An electrician connects supply and load wires to a dry-type transformer from the front. Design the screw connector for one phase wire; 6,000 are needed a year.

Positions are from the M6 bolt's centre on the front face of the terminal pad.

- The pad, tinned aluminium 25 x 5 mm, ends 24.6 mm below the bolt.
- The bolt's head sits in front, on an 18 mm washer.
- The wire comes from below: 14 to 2 AWG.
- An M10 x 16 set screw clamps it from the front, with a 7 x 2.5 mm dog point.
- The connector must not turn on its bolt.
- It carries 36.1 A all day and 1.0 kA for 2 s, in damp air at 40 °C.
- The earthed cover is 50 mm in front, the next terminal 60 mm aside; live metal needs 8 mm of air.

One section can hold everything this connector needs: a flat tongue for the bolt, a barrel for the wire and a rib against turning. So I extrude that section, saw it into 20 mm lengths, then drill, tap and tin them. Aluminium 6101-T6 conducts well and is hard enough to hold a thread; the tin keeps the contact faces free of oxide.

The rib reaches 3 mm back under the pad's end with 0.4 mm of play, and stops the lug when the set screw is turned. The barrel starts 10 mm from the bolt's centre, just clear of the 18 mm washer.

An 8.2 mm bore takes 2 AWG. The barrel is 22 mm high, which leaves 8.9 mm of M10 thread above the bore and at least 4 mm of wall round it. An 8.5 mm pilot goes just past the bore's floor, so the dog point can press even a 14 AWG wire against it.

CAD program (OpenSCAD, mm):

```openscad
// Lug, lying on its back: z points to the front and y up; the wire enters from -y.

$fn = 96;

eps = 0.01;

STUD_HOLE = 6.4;  // lug M6
LUG_W = 20;
LUG_L = 37;
LUG_H = 22;
LUG_BARREL = 18;
LUG_TONGUE = 4;
LUG_END = 9;
LUG_BORE = 8.2;
LUG_BORE_Z = 9;
LUG_SCREW = 10;
// where the thread and its drilled hole end
LUG_THREAD_Z = 7;
LUG_PILOT = 8.5;
LUG_PILOT_Z = 4.5;
LUG_RIB = 3;
LUG_MOUTH = LUG_END - LUG_L;
LUG_SCREW_Y = LUG_MOUTH + LUG_BARREL / 2;
LUG_FILLET = 0.4;

function row(pitch, count) = [for (i = [0 : count - 1]) (i - (count - 1) / 2) * pitch];

// A row of wire bores, each with the tapped hole of its screw.
module wire_ways(ways, y) {
    for (x = row(LUG_W, ways))
        translate([x, y, 0]) {
            translate([0, 0, LUG_BORE_Z])
                rotate([90, 0, 0])
                    cylinder(d = LUG_BORE, h = LUG_BARREL + 2 * eps, center = true);
            for (hole = [[LUG_THREAD_Z, LUG_SCREW], [LUG_PILOT_Z, LUG_PILOT]])
                translate([0, 0, hole[0]])
                    cylinder(d = hole[1], h = LUG_H);
        }
}

// Side view, with every corner rounded, inner and outer.
module profile() {
    offset(r = -LUG_FILLET) offset(delta = LUG_FILLET)
        offset(r = LUG_FILLET) offset(delta = -LUG_FILLET)
            polygon([
                [LUG_MOUTH, -LUG_RIB],
                [LUG_MOUTH + LUG_RIB, -LUG_RIB],
                [LUG_MOUTH + LUG_RIB, 0],
                [LUG_END, 0],
                [LUG_END, LUG_TONGUE],
                [LUG_MOUTH + LUG_BARREL, LUG_TONGUE],
                [LUG_MOUTH + LUG_BARREL, LUG_H],
                [LUG_MOUTH, LUG_H]
            ]);
}

module lug(ways = 1) {
    difference() {
        rotate([90, 0, 90])
            linear_extrude(ways * LUG_W, center = true)
                profile();
        translate([0, 0, -eps])
            cylinder(d = STUD_HOLE, h = LUG_TONGUE + 2 * eps);
        wire_ways(ways, LUG_SCREW_Y);
    }
}

lug();
```
